A strip has to keep solder splashes off the rails and belt of each table axis, while the table's slide reaches round it on both sides. It spans 502 mm between two end plates, which hold it with M3 screws at ±53.5 mm from the middle and 46.3 mm above the unit's underside. On that same datum, the slide's body passes below at 46 mm within ±43.5 mm of the middle, and its arms at 42 mm further out. The arms turn up at ±59 mm, and the table's underside is at 54 mm. Nothing rests on the strip, so it bears only its own weight. The yearly need is 600.

The section is the same over the full 502 mm, so an extrusion in 6063 suits it: saw to length, tap the ends, anodise. A bent sheet would need separate blocks for the end screws.

The strip is 116 mm wide, which leaves 1 mm to the arms on each side. Its top is at 50 mm, 4 mm under the table. The 2.5 mm web clears the slide's body by 1.5 mm. Along each edge runs a rib 8 mm wide, down to 43 mm and 1 mm above the arms. The ribs stiffen the strip and hold the screw ports, which are tapped M3 for 9 mm.

With a second moment of about 740 mm⁴ it sags 0.14 mm under its own weight. From its nominal height, about 17 N at mid-length would close the rest of the 1 mm gap, so it is no shelf. The low room under the table forces that.

The model, in FreeCAD:

```python
"""Y cover."""

import math
import FreeCAD as App
import Part
from FreeCAD import Vector


def pm(half, middle=0):
    """The two places that lie half to each side of a middle."""
    return (middle - half, middle + half)


def grid(firsts, seconds):
    return [(a, b) for a in firsts for b in seconds]


def polar(radius, angle):
    return (radius * math.cos(math.radians(angle)), radius * math.sin(math.radians(angle)))


PITCH = {2: 0.4, 3: 0.5, 4: 0.7, 5: 0.8, 6: 1, 8: 1.25}
BASE_FRONT = -230
BASE_REAR = 284
COVER_SKIRT = 43
COVER_TOP = 50
COVER_T = 2.5
COVER_RIB = 8
Y_MIDDLE = 35
Y_HALF = 58
Y_END_T = 6
Y_SPAN = (BASE_FRONT + Y_END_T - Y_MIDDLE, BASE_REAR - Y_END_T - Y_MIDDLE)
Y_COVER_PORTS = grid(pm(53.5), [46.3])


def bar(half, bottom, top, span, radius):
    """A bar along y, with its two upper long edges rounded."""
    box = Part.makeBox(2 * half, span[1] - span[0], top - bottom, Vector(-half, span[0], bottom))
    edges = [e for e in box.Edges
             if abs(abs(e.CenterOfMass.x) - half) < 0.01 and abs(e.CenterOfMass.z - top) < 0.01]
    return box.makeFillet(radius, edges)


def bore(at, d, start, depth):
    """A cylinder along +y, with its seam toward -z, in the mouth of the port."""
    base = Vector(at[0], start, at[1])
    cylinder = Part.makeCylinder(d / 2, depth, base, Vector(0, 1, 0))
    cylinder.rotate(base, Vector(0, 1, 0), 90)
    return cylinder


def screw_ports(shape, points, m, mouths, reach, span):
    """Screw ports of an extrusion, at the tap's core size; each is open over 60 degrees toward its mouth."""
    length = span[1] - span[0]
    for at, mouth in zip(points, mouths):
        corners = [(0, 0)] + [polar(1.2 * reach, angle) for angle in pm(30, mouth)]
        outline = [Vector(at[0] + x, span[0], at[1] + z) for x, z in corners]
        wedge = Part.Face(Part.makePolygon(outline + outline[:1])).extrude(Vector(0, length, 0))
        shape = shape.cut(wedge)
        shape = shape.cut(bore(at, m - PITCH[m], span[0], length))
    return shape


cover = bar(Y_HALF, COVER_SKIRT, COVER_TOP, Y_SPAN, 2)
cover = cover.cut(bar(Y_HALF - COVER_RIB, 0, COVER_TOP - COVER_T, Y_SPAN, 0.5))
cover = screw_ports(cover, Y_COVER_PORTS, 3, (-90, -90), 4, Y_SPAN)
for port in Y_COVER_PORTS:
    for start in (Y_SPAN[0], Y_SPAN[1] - 9):
        cover = cover.cut(bore(port, 3, start, 9))

result = cover.removeSplitter()
Part.show(result)
```
